- Holds a track's gear motor in a pool robot's dry motor housing. The motor's shaft plugs into an output shaft with bearings of its own, which centres it; this part must only stop the motor from turning, and must let it find its place.
- Datum: motor axis at the gearbox's front face, in mm.
- Gearbox: 36 in diameter, boss 22 x 2.5, four M3 holes on a 28 circle at 45°.
- Housing: two screw bosses facing down, 24 above the axis, 23 to each side, 9.5 behind the front face.
- Rubber grommets at these bosses: for a 7 hole in a 2 mm panel, with lips 2 thick.
- Free room: 20 below the axis, 32 to each side; the output shaft begins 3.5 in front.
- Torque: 1.35 N m at most. Motor: 0.4 kg.
- 80,000 a year.

A stamped angle is enough. The face plate, 62 x 41 mm, screws to the gearbox, and a foot 19 mm long turns back over it to the two grommets. They react 1.35 N m with 1.35 / 0.046 = 29 N each. Their rubber lets the motor follow the output shaft, so the two sets of bearings do not fight.

The sheet is 2 mm, as the grommets need. Galvanised steel is sufficient in a dry housing and cheap to press in a progressive die.

The 22.1 hole fits round the gearbox's boss. Separate holes for the M3 screws would leave a web of only 1.35 mm beside it, thinner than the sheet and likely to tear in the die. They are therefore 3.2 mm slots that open into the centre hole.

The foot's upper face is 22 above the axis, which leaves room for the grommet's lip under the boss. The bend has a 2 mm inner radius.

The model, in FreeCAD:

```python
"""Motor bracket."""

import FreeCAD as App
import Part
from FreeCAD import Vector
import math

SIDES = (-1, 1)
AXLE_Z = 66.5
BRACKET_T, BRACKET_W, BRACKET_Z, BRACKET_FOOT, BRACKET_HOLES, BRACKET_SLOT = 2, 62, (47.5, 88.5), 19, (11.5, 23), 3.2
GROMMET_HOLE = 7
GEARED_BOSS = 22  # centring boss diameter
GEARED_PCD = 28  # bolt circle
GEARED_N = 4  # tapped holes


def line(a, b):
    return Part.LineSegment(a, b).toShape()


def arc(a, b, c):
    return Part.Arc(a, b, c).toShape()


def make_motor_bracket():
    """The gear motor's torque arm: it hangs in two grommets, so that the output shaft alone centres the motor. Its own +z points along the foot, over the gearbox, and +y points up; z = 0 is the plate's outer face, 2 in front of the gearbox's front face."""
    low, high, t = BRACKET_Z[0] - AXLE_Z, BRACKET_Z[1] - AXLE_Z, BRACKET_T

    # Bent sheet: both radii share one centre
    def at(y, z):
        return Vector(-BRACKET_W / 2, y, z)

    bend_y, bend_z = high - 2 * t, 2 * t
    c = math.sqrt(0.5)
    profile = Part.Wire([
        line(at(low, 0), at(bend_y, 0)),
        arc(at(bend_y, 0), at(bend_y + 2 * t * c, bend_z - 2 * t * c), at(high, bend_z)),
        line(at(high, bend_z), at(high, BRACKET_FOOT)),
        line(at(high, BRACKET_FOOT), at(high - t, BRACKET_FOOT)),
        line(at(high - t, BRACKET_FOOT), at(high - t, bend_z)),
        arc(at(high - t, bend_z), at(bend_y + t * c, bend_z - t * c), at(bend_y, t)),
        line(at(bend_y, t), at(low, t)),
        line(at(low, t), at(low, 0)),
    ])
    bracket = Part.Face(profile).extrude(Vector(BRACKET_W, 0, 0))

    # Radial slots, open to the boss hole
    r = BRACKET_SLOT / 2
    x0, x1 = GEARED_PCD / 2 - 4, GEARED_PCD / 2
    slot = Part.Face(Part.Wire([
        line(Vector(x0, -r, -1), Vector(x1, -r, -1)),
        arc(Vector(x1, -r, -1), Vector(x1 + r, 0, -1), Vector(x1, r, -1)),
        line(Vector(x1, r, -1), Vector(x0, r, -1)),
        arc(Vector(x0, r, -1), Vector(x0 - r, 0, -1), Vector(x0, -r, -1)),
    ])).extrude(Vector(0, 0, t + 2))
    for k in range(GEARED_N):
        bracket = bracket.cut(slot.rotated(Vector(0, 0, 0), Vector(0, 0, 1), 45 + k * 360 / GEARED_N))

    # The cylinder's seam is turned into a slot
    boss = Part.makeCylinder(GEARED_BOSS / 2 + 0.05, t + 2, Vector(0, 0, -1))
    bracket = bracket.cut(boss.rotated(Vector(0, 0, 0), Vector(0, 0, 1), 45))

    for s in SIDES:
        bracket = bracket.cut(Part.makeCylinder(GROMMET_HOLE / 2, 4, Vector(s * BRACKET_HOLES[1], high - 3, BRACKET_HOLES[0]), Vector(0, 1, 0)))
    return bracket.removeSplitter()


result = make_motor_bracket()
Part.show(result)
```
